Patients wearing a powered rehabilitation glove pick up cups and blocks, and the hard plastic shell on the thumb slips. Please design the grip surface for its palm side.

The shell is a cone, 11.65 mm in outer radius at the middle of your band, narrowing toward the tip at 6.5 degrees a side, with a 2 mm wall. It has a recess 0.7 mm deep and 9.2 mm wide along the thumb. The recess runs 86 degrees round to each side of the palm's centre line, with 3.2 mm corners. In its middle a hole of 3.4 mm goes through the wall and opens to 4.4 mm over the last 0.7 mm at the inner face. The thumb lies inside, so nothing may stand in there.

The tip presses with about 2 N, and grip pulls sideways. It should be replaceable without tools. We need 200 a year.

The piece has to grip, follow a cone and come out by hand, so it is soft silicone, pressed in a shut mould.

The band is 1.5 mm thick. Of that, 0.7 mm sits in the recess, whose edges take the sideways pull, and 0.8 mm stands proud to touch the object before the shell does. It is 9 mm wide, which leaves 0.1 mm on each side.

Six grooves, 0.6 mm wide and 0.35 mm deep, run along the thumb at 20 degree steps. They give the surface edges and leave 1.15 mm of silicone under them.

A stud in the middle holds the band. Its 3.4 mm neck fills the hole and widens to a 4.4 mm head. The head's end follows the cone of the shell's inner face, so nothing stands inside. A flat end parallel to the thumb's axis would miss that need: the inner face slopes, so the edge away from the tip would stand in by 2.2 x tan 6.5° = 0.25 mm. The head is at most 0.5 mm larger all round, which silicone can stretch past, both out of the mould and through the hole.

The part in FreeCAD (millimetres):

```python
"""Thumb insert."""

import math
import FreeCAD as App
import Part
from FreeCAD import Vector

WALL = 2
THUMB_CUP = 13.7, 6.5, 21
INSERT_T, INSERT_SUNK, INSERT_WRAP, INSERT_STUD = 1.5, 0.7, 86, (3.4, 4.4)  # stud: neck and head
GROOVE_W, GROOVE_DEEP, GROOVE_ANGLES = 0.6, 0.35, (-50, -30, -10, 10, 30, 50)
THUMB_INSERT = (18, 9, THUMB_CUP)


def block(x0, x1, y0, y1, z0, z1):
    return Part.makeBox(x1 - x0, y1 - y0, z1 - z0, Vector(x0, y0, z0))


def cup_radius(size):
    x, _, (mouth, lean, _) = size
    return mouth - x * math.tan(math.radians(lean))


def insert_outline(size, grow):
    """What bounds a tip insert: a band round the palm side of X, with round ends."""
    wide, radius = size[1], cup_radius(size)
    top = -radius * math.cos(math.radians(INSERT_WRAP))
    half = wide / 2 + grow
    bound = block(-half, half, -radius - 4, radius + 4, top + grow - 2 * radius - 4, top + grow)
    return bound.makeFillet(3.2, [e for e in bound.Edges if e.BoundBox.YLength > 1])


def insert_cone(size, over):
    """The cup's flank under a tip insert, raised by over."""
    radius, lean = cup_radius(size), size[2][1]
    rise = 8 * math.tan(math.radians(lean))
    return Part.makeCone(radius + over + rise, radius + over - rise, 16, Vector(-8, 0, 0), Vector(1, 0, 0))


def stud(size, z0, z1):
    """A neck that widens to a head at the cup's inner face."""
    (neck, head), inner = INSERT_STUD, WALL - cup_radius(size)
    shank = Part.makeCylinder(neck / 2, inner - 0.7 - z0, Vector(0, 0, z0))
    flare = Part.makeCone(neck / 2, head / 2, 0.5, Vector(0, 0, inner - 0.7))
    cap = Part.makeCylinder(head / 2, z1 - (inner - 0.2), Vector(0, 0, inner - 0.2))
    return shank.multiFuse([flare, cap]).removeSplitter()


size = THUMB_INSERT

radius = cup_radius(size)
top = INSERT_T - INSERT_SUNK
grip = insert_cone(size, top)
grip = grip.cut(insert_cone(size, -INSERT_SUNK))
grip = grip.common(insert_outline(size, 0))
for angle in GROOVE_ANGLES:  # grip grooves
    around = App.Placement(Vector(0, 0, 0), App.Rotation(Vector(1, 0, 0), angle))
    flank = App.Placement(Vector(0, 0, -radius - top), App.Rotation(Vector(0, 1, 0), -size[2][1]))
    groove = block(-8, 8, -GROOVE_W / 2, GROOVE_W / 2, -1, GROOVE_DEEP)
    grip = grip.cut(groove.transformed((around * flank).toMatrix()))
grip = grip.fuse(stud(size, -radius + INSERT_SUNK / 3, WALL - radius + 0.5)).removeSplitter()  # buttons it into the cup
grip = grip.cut(insert_cone(size, -WALL))  # ends the stud along the cup's inner face

result = grip.removeSplitter()
Part.show(result)
```
